Please design the dark panel in a toy robot's chest. It is trim, but a child will pick at its edge, so it must not come out. Adding it should take no tool and no extra fastener.

Datum: the middle of the opening's straight lower edge, on the torso's outer skin.
- Opening: a half ellipse standing on that edge, 22.6 wide and 19.4 high, in a wall 1.5 thick. Two torso halves meet on its centre line and close round the panel from the sides.
- Skin: round, with a radius of 31.7 at the lower edge and about 30.7 at the top.
- Draft: each half leans in from the centre line. At the opening's lower corners the skin and the wall's inside lie 0.13 further back than a true round would, and the lower edge is 0.12 higher than at the datum.
- Behind the wall, each half has two fingers that reach in to 10.5 and 4.5 from the centre line, with their lower edges 6.5 and 15.5 up. Their fronts lie 5.4 and 4.5 behind the datum.

It should stand slightly proud of the skin. 100,000 a year.

The torso closes round the panel, so a flange behind the wall can hold it for nothing. The flange is 1.0 thick and reaches 1.4 past the panel's edge. It is drawn 0.15 behind a truly round wall of 1.5, with the torso's fingers at its back. The torso's draft takes up most of that 0.15 at the sides, but the fingers leave the flange about 0.1 to settle back into, so it still goes in. It can't be pulled out, and it can't be pushed in. It stops 1.5 above the lower edge, which stands on the torso.

The face follows the torso's curve and stands 0.6 proud at the middle and about 0.7 at the sides, with its edge rounded by 0.5 so that a fingernail finds little to lift. The outline clears the opening by 0.1 all round.

Solid, the panel would be over 3 thick and would sink at the front. It is cored out from behind to a wall of 1.5. The sides taper slightly toward the front for draft.

ABS matches the torso in shrinkage and gives a good skin. It is injection moulded, and the mould parts along a curve like the flange.

The part in CadQuery (millimetres):

```python
"""Chest panel. The origin is on the torso's axis, Z points up and the front faces -Y; the brief's datum is at (0, -31.7, 62.5)."""

import cadquery as cq

WALL = 1.5
TORSO_ROWS = [(57, 31.7, -31.7, 31.7), (66, 31.7, -31.7, 31.7), (75, 31.7, -31.5, 31.7), (82, 31.5, -30.7, 31.5), (88, 31.1, -29.6, 31.1), (92, 30.5, -28.4, 30.5), (94.2, 29.8, -27.4, 29.8), (95.3, 28.8, -26.2, 28.8)]
CHEST_A, CHEST_B, CHEST_Z, CHEST_PROUD = 11.2, 19.2, 62.6, 0.6


def arch(gap=0.0):
    """The chest panel's outline, in x and z."""
    low, side = CHEST_Z - gap, CHEST_Z - gap + 0.22
    return (
        cq.Sketch()
        .push([(0, CHEST_Z)])
        .ellipse(CHEST_A + gap, CHEST_B + gap)
        .reset()
        .polygon([(-20, 40), (20, 40), (20, side), (0, low), (-20, side), (-20, 40)], mode="s")
    )


def chest_skin(out):
    """The torso's front, so far further out, as a body of revolution."""
    side = [(out - front, z) for z, _, front, _ in TORSO_ROWS[:5]]
    return (
        cq.Workplane("XZ")
        .spline(side)
        .lineTo(0, side[-1][1])
        .lineTo(0, side[0][1])
        .close()
        .revolve(360, (0, 0, 0), (0, 1, 0))
    )


flange = (
    cq.Workplane("XZ", origin=(0, -20, 0))
    .placeSketch(arch(1.4))
    .extrude(14)
    .cut(cq.Workplane("XY", origin=(0, -20, 50)).box(40, 40, CHEST_Z + 1.5 - 50, centered=(True, True, False)))
    .intersect(chest_skin(-WALL - 0.15))
)

# cored out from behind
hollow = (
    cq.Workplane("XZ", origin=(0, -20, 0))
    .placeSketch(arch(-WALL))
    .extrude(14)
    .intersect(chest_skin(CHEST_PROUD - WALL))
)

panel = (
    cq.Workplane("XZ", origin=(0, -26, 0))
    .placeSketch(arch(), arch(-0.09).moved(cq.Location(cq.Vector(0, 0, 8))))
    .loft(ruled=True)
    .intersect(chest_skin(CHEST_PROUD))
    .faces("<Y")
    .edges()
    .fillet(CHEST_PROUD - 0.1)
    .union(flange)
    .cut(chest_skin(-WALL - 1.15))
    .cut(hollow)
)

result = panel
```
